- Lizard's head of a small classroom robot. It carries the light sensors and the hinge of deck and handle.
- Datum: floor under the wheel axis; x forward, y left, z up.
- Chassis: front wall at x 29 with M3 holes at y ±5.6, z 36. Its side walls end at x 33, outer faces y ±36, inner faces ±33, z 25 to 51.
- Hinge: M3 screw along y at x 33.5, z 62.3. Deck lugs and handle between them fill y ±10.95. The handle pulls up with 11 N at worst.
- The deck swings up 90° and must be stopped there; a dog 3.25 mm wide on each lug's outer face is there for this. With the deck shut, the dog's upper face slopes up to the rear at 42° from the screw's axis.
- Two sensor boards, 15.5 wide, each on one M3 screw at x 85.2, about y ±14, splayed about 17° and adjustable. Pins stand 0.8 below the boards.
- Alternative to them: an upright ultrasonic board, 45 wide, near x 76.
- 100 a year.

The head has to be a thin shell in front and a stiff bracket behind. It is filament-printed in PLA, standing on its floor, so cheeks and uprights grow straight up.

Two uprights, 6 mm thick and 8.8 mm deep, rise from a 3.4 mm rear wall that bolts to the chassis. Their inner faces at y ±11.2 leave 0.25 mm beside each lug. A rebate in each face lets the deck's dog swing, and its shoulder stops the deck at 90°.

The cheeks are 2.2 mm thick and start flush with the chassis's sides. The floor, 3.2 mm with large windows, reaches back between the chassis walls and locates the head.

A cross bar with a slot 35.4 mm long lets the sensors slide and turn. It stands 1.2 mm proud of the floor, which clears the 0.8 mm pins.

Inside each cheek a block and a rib form a 4 mm slot for the ultrasonic board. A pad on the cheek between them, as high as the rib and with its face at y ±22.7, leaves 0.2 mm beside the board. Without the pads the slots don't hold it: even at x 78 the cheeks' inner faces are 47.4 mm apart, so the 45 mm board can shift 1.2 mm sideways, and its other edge, then at y 21.3, is free of block and rib. With them an edge can still stand at y 22.3, so block and rib reach in to y ±21.6 and hold 0.7 mm of it; a rib that ends at y 22.2 holds only 0.1 mm, on a corner rounded by 0.6 mm. The module's two 16 mm sounders, about 26 mm apart, reach y 21.2 at most and pass between the ribs. The eyes are 6.6 mm holes.

The model, in CadQuery:

```python
"""Head."""

import math
import cadquery as cq

PLATE = 3.2  # the floor: 16 layers
GAP = 0.2  # between printed faces that push together
M3_CLEAR = 3.4
NUT_TRAP = 5.7
LOCK_NUT_SINK = 2
BELLY, TOP, WALL = 25, 51, 3
SIDE_Y = 40.5
SEAM_X = 33
SEAM_Y = 36
FRONT_X = 29
HEAD_SCREW_Y, HEAD_SCREW_Z = 5.6, 36
CHEEK_T = 2.2
CHEEK_FLARE = [(SEAM_X + GAP, SEAM_Y), (37.5, 34.8), (43, 33.6)]
SNOUT_SIDE = (104, 20.2)  # where the cheek's straight line would end
CHEEK_TOP = [(SEAM_X + GAP, TOP), (45, 53.5), (56, 54.3), (66, 53.3), (73, 50.4), (78.5, 45.5), (82.3, 38.8), (83.7, 32.5), (83.2, BELLY + PLATE)]
EYE, EYE_D = (66, 40.8), 6.6
LOBE, LOBE_R, LIP, LIP_X = (103.8, 18), 9.2, (111, 15), 114.2
REAR_WINDOW = [(38, 27), (81, 20)]
NOSE_WINDOW = [(89.5, 18.5), (106, 17.5)]
BAR_RISE, BAR_SLOT = 1.2, 35.4  # the slotted bar stands proud, clear of the modules' solder joints
HEAD_WALL_X, HEAD_WALL_TOP = 32.4, 46.6
UPRIGHT_Y, UPRIGHT_T, UPRIGHT_TOP = 11.2, 6, 68.4
SONAR_BLOCK = (69.4, 74, 21.6, 47.8)  # from x, to x, inner y, top: carries an optional ultrasonic module
SONAR_HOLES, SONAR_HOLE_D, SONAR_EDGE = (34.2, 45), 1.8, 0.6
SONAR_RIB = (78, 80, 21.6, 44.6)
SONAR_PAD = (73, 79, 22.7, 44.6)  # keeps the module's 45 mm board from shifting sideways; its ends lie inside block and rib
HINGE_X, HINGE_Z = 33.5, 62.3
UPRIGHT_L = 2 * (HINGE_X - FRONT_X - GAP)
DECK_TILT = 2
DECK_OPEN = 90
HINGE_PLAY = 0.25
DOG_ANGLE, DOG_W, UPRIGHT_HUB_R = 140, 3, 3.2  # a dog on each lug meets a shoulder in the upright when the deck is open
SENSOR_AT = (85.2, 14)


def both_sides(half):
    """A whole outline from its left half."""
    return half + [(x, -y) for x, y in reversed(half)]


def moved(at, points):
    return [(at[0] + x, at[1] + y) for x, y in points]


def polar(radius, angle):
    return radius * math.cos(math.radians(angle)), radius * math.sin(math.radians(angle))


def plan(z):
    """Workplane that looks along +z at that height."""
    return cq.Workplane("XY", origin=(0, 0, z))


def side_plane(y):
    """Sketch plane with x forward and z up at that y; it extrudes toward the right."""
    return cq.Workplane("XZ", origin=(0, y, 0))


def cheek_y(x):
    """Half width of the head where its cheek is straight."""
    (x0, y0), (x1, y1) = CHEEK_FLARE[-1], SNOUT_SIDE
    return y0 + (y1 - y0) * (x - x0) / (x1 - x0)


floor_top, rear = BELLY + PLATE, FRONT_X

# the cheeks: their plan, cut to their side profile
outer = CHEEK_FLARE + [SNOUT_SIDE]
inner = [(x, y - CHEEK_T) for x, y in outer]
profile = (
    side_plane(0)
    .spline(CHEEK_TOP)
    .lineTo(SNOUT_SIDE[0], floor_top)
    .lineTo(SNOUT_SIDE[0], BELLY)
    .lineTo(CHEEK_TOP[0][0], BELLY)
    .close()
    .moveTo(*EYE)
    .circle(EYE_D / 2)
    .extrude(SIDE_Y, both=True)
)
head = (
    plan(BELLY)
    .moveTo(*outer[0])
    .threePointArc(outer[1], outer[2])
    .lineTo(*outer[3])
    .lineTo(*inner[3])
    .lineTo(*inner[2])
    .threePointArc(inner[1], inner[0])
    .close()
    .extrude(32)
    .intersect(profile)
    .mirror("XZ", union=True)
)

# open floor with its two nose lobes and the lip between them
tongue = SEAM_Y - WALL - 2 * GAP
left = [(rear, tongue), (SEAM_X + GAP, tongue)] + [(x, y - 1) for x, y in outer] + [LIP]
floor = (
    plan(BELLY)
    .polyline(left)
    .threePointArc((LIP_X, 0), (LIP[0], -LIP[1]))
    .polyline([(x, -y) for x, y in reversed(left[:-1])], includeCurrent=True)
    .close()
    .extrude(PLATE)
)
floor = floor.union(plan(BELLY).pushPoints([LOBE, (LOBE[0], -LOBE[1])]).circle(LOBE_R).extrude(PLATE))
for window in (REAR_WINDOW, NOSE_WINDOW):
    floor = floor.cut(plan(BELLY).polyline(both_sides(window)).close().extrude(PLATE))
bar = (
    plan(floor_top)
    .polyline(both_sides([REAR_WINDOW[1], (NOSE_WINDOW[0][0], REAR_WINDOW[1][1])]))
    .close()
    .extrude(BAR_RISE)
)
slot = plan(BELLY).moveTo(SENSOR_AT[0], 0).slot2D(BAR_SLOT, M3_CLEAR, 90).extrude(PLATE + BAR_RISE)
head = head.union(floor).union(bar).cut(slot)

# rear wall between the two hinge uprights
wall = (
    cq.Workplane("YZ", origin=(rear, 0, 0))
    .moveTo(0, (BELLY + HEAD_WALL_TOP) / 2)
    .rect(2 * (UPRIGHT_Y + UPRIGHT_T / 2), HEAD_WALL_TOP - BELLY)
    .pushPoints([(side * HEAD_SCREW_Y, HEAD_SCREW_Z) for side in (-1, 1)])
    .circle(M3_CLEAR / 2)
    .extrude(HEAD_WALL_X - rear)
)
front, shoulder = HINGE_X + UPRIGHT_L / 2, UPRIGHT_TOP - 1.4
head = head.union(wall)
for y in (-UPRIGHT_Y, UPRIGHT_Y + UPRIGHT_T):
    head = head.union(
        side_plane(y)
        .moveTo(rear, shoulder)
        .lineTo(rear, BELLY)
        .lineTo(front, BELLY)
        .lineTo(front, shoulder)
        .threePointArc((HINGE_X, UPRIGHT_TOP), (rear, shoulder))
        .close()
        .moveTo(HINGE_X, HINGE_Z)
        .circle(M3_CLEAR / 2)
        .extrude(UPRIGHT_T)
    )
head = (
    head.edges("|Z")
    .filter(lambda e: abs(e.Center().x - front) < 0.01 and abs(e.Center().y) > UPRIGHT_Y + 1 and e.Length() > 30)
    .chamfer(0.8)
)
nut = [polar(NUT_TRAP / math.sqrt(3), a) for a in range(30, 390, 60)]
head = head.cut(
    side_plane(-UPRIGHT_Y - UPRIGHT_T)
    .polyline(moved((HINGE_X, HINGE_Z), nut))
    .close()
    .extrude(-LOCK_NUT_SINK)
)
for side in (-1, 1):  # rebates in which the deck's dogs swing, up to the shoulders that stop them
    depth = -side * (DOG_W + HINGE_PLAY)
    sector = [(0, 0)] + [polar(2 * UPRIGHT_L, a) for a in (DOG_ANGLE - DECK_TILT - DECK_OPEN, 120, 185)]
    hub = side_plane(side * UPRIGHT_Y).moveTo(HINGE_X, HINGE_Z).circle(UPRIGHT_HUB_R).extrude(depth)
    rebate = side_plane(side * UPRIGHT_Y).polyline(moved((HINGE_X, HINGE_Z), sector)).close().extrude(depth)
    head = head.cut(rebate.cut(hub))

# block and rib inside each cheek, between which an ultrasonic module slides, and the pad that centres it
for side in (-1, 1):
    for x0, x1, y, top in (SONAR_BLOCK, SONAR_RIB, SONAR_PAD):
        back = [(x, side * (cheek_y(x) - 1)) for x in (x1, x0)]
        rib = (
            plan(BELLY)
            .polyline([(x0, side * y), (x1, side * y)] + back)
            .close()
            .extrude(top - BELLY)
            .edges("|Z and <Y" if side > 0 else "|Z and >Y")
            .fillet(SONAR_EDGE)
        )
        head = head.union(rib)
    head = head.cut(
        side_plane(side * SONAR_BLOCK[2])
        .pushPoints([((SONAR_BLOCK[0] + SONAR_BLOCK[1]) / 2, z) for z in SONAR_HOLES])
        .circle(SONAR_HOLE_D / 2)
        .extrude(-side * 3.5)
    )

result = head
```
